A hollow aluminium beam, 50 mm square with 4 mm walls, hangs between two steel cheeks from a pair of M10 bolts that run across it, 56 mm apart. Each bolt is tightened to 15 kN, which would squash the beam, so something must carry that force through it. The same part also holds the beam up: when a 150 kg slab hangs 150 mm off centre, one bolt's place carries 4.7 kN. The cheeks will be welded to suit its length. Dampness is normal, and 80 are needed a year.

A plain sleeve round the bolt takes the clamping force from cheek to cheek. It is cut from drawn S235 tube, faced to length, chamfered and zinc plated.

At 50.6 mm it is 0.6 mm longer than the beam is wide, so the cheeks close on the steel and never pinch the aluminium. The bore is 11 mm, for an M10 bolt, and the outside 16 mm. At the chamfered ends that leaves 82 mm² of steel, and 15 kN presses it with 184 MPa. This is why the bolts mustn't be tightened to their own limit.

The outside matters for the beam as well. Bearing on two 4 mm walls, a 16 mm tube brings the 4.7 kN down to 37 MPa, where the bare bolt would dig in with 59 MPa.

CAD program (FreeCAD, mm):

```python
"""Crush tube."""

import FreeCAD as App
import Part
from FreeCAD import Vector

M10 = 10
CLEAR = {M10: 11}
BEAM = 50
CRUSH_D = 16
CRUSH_L = BEAM + 0.6


def turned(*profile):
    """A solid of revolution about z from (radius, z) corners."""
    points = [Vector(radius, 0, z) for radius, z in profile]
    face = Part.Face(Part.makePolygon(points + points[:1]))
    return face.revolve(Vector(0, 0, 0), Vector(0, 0, 1), 360)


bore, r, end = CLEAR[M10] / 2, CRUSH_D / 2, CRUSH_L / 2

result = turned((bore, -end), (r - 0.5, -end), (r, 0.5 - end), (r, end - 0.5), (r - 0.5, end), (bore, end))
Part.show(result)
```
